This foot centres one end of a thread spool and brakes it by friction. It sits in the wire eye of a spring arm. Datum: middle plane of the eye, with the spool on the positive side.

- Spool bores range from 6.5 to 8 mm. The foot presses into the bore's edge with up to 6 N, and the spool turns on it.
- Eye: 1.2 mm spring wire, 320° round, 10.7 mm inside when free. The foot must not turn in it under 11 N mm, and must pass the spool's thrust to it.
- A separate cap, 13.2 mm across, closes the outer side and bears on the wire at −0.6 mm. Its central spigot is 4.04 mm across and 2.8 mm long.
- Thread may brush the rim, so no sharp edges.
- Damp hands, wax, acetone.
- Two per tool, 10,000 a year.

A cone takes every bore in the range. It tapers from 9 to 5.5 mm over 3.4 mm; after rounding, straight flank remains from about 8.8 to 5.7 mm. Polished stainless 304 gives the spool a smooth, rustproof seat, and all the working faces can be turned in one chucking from bar.

The hub is 11 mm across, so the eye has to open by 0.3 mm and grips with a bending moment of about 80 N mm. I estimate that this holds 55 N mm by friction, five times the drag. A 0.3 mm lead-in starts the eye onto the hub.

A 13.2 mm lip, 1.2 mm thick, passes the spool's thrust to the wire. The hub is 1.1 mm long, 0.1 mm less than the wire, so the cap bears on the wire and not on the hub. The cap's bore is drilled, then reamed to 4 mm for a press fit. Outer edges are rounded by 0.4 mm.

The model, in CadQuery:

```python
"""Foot. The eye's middle on z = 0, cone up."""

from math import radians, tan
import cadquery as cq

DRILL_POINT = 118
FOOT_D, DISC_T, FOOT_L, FOOT_EDGE_R = 13.2, 3.6, 7, 0.4
CONE_BASE_D, CONE_TIP_D = 9, 5.5  # seats spool bores of 6.5 to 8
HUB_D, HUB_L, HUB_LEAD = 11, 1.1, 0.3  # shorter than the wire is thick, so that the cap bears on the eye
BORE_D, BORE_L, PILOT_D, PILOT_L = 4, 3, 3.8, 3.5  # reamed bore for the cap, and its drilled hole
SPIGOT_LEAD = 0.3
WIRE_D = 1.2


def point_length(d):
    """Length of a drill's point."""
    return d / 2 / tan(radians(DRILL_POINT / 2))


tip, hub = FOOT_L - DISC_T / 2, WIRE_D / 2 - HUB_L
foot = (
    cq.Workplane("XZ")
    .polyline([(0, hub), (HUB_D / 2 - HUB_LEAD, hub), (HUB_D / 2, hub + HUB_LEAD), (HUB_D / 2, WIRE_D / 2), (FOOT_D / 2, WIRE_D / 2),
               (FOOT_D / 2, DISC_T / 2), (CONE_BASE_D / 2, DISC_T / 2), (CONE_TIP_D / 2, tip), (0, tip)])
    .close()
    .revolve(360, (0, 0, 0), (0, 1, 0))
    .edges("%CIRCLE")
    .filter(lambda e: e.radius() > FOOT_D / 2 - FOOT_EDGE_R or e.Center().z > WIRE_D)
    .fillet(FOOT_EDGE_R)
    .faces("<Z").workplane()
    .cskHole(BORE_D, BORE_D + 2 * SPIGOT_LEAD, 90, BORE_L)
)
pilot = (
    cq.Workplane("XZ")
    .polyline([(0, hub), (PILOT_D / 2, hub), (PILOT_D / 2, hub + PILOT_L), (0, hub + PILOT_L + point_length(PILOT_D))])
    .close()
    .revolve(360, (0, 0, 0), (0, 1, 0))
)

result = foot.cut(pilot)
```
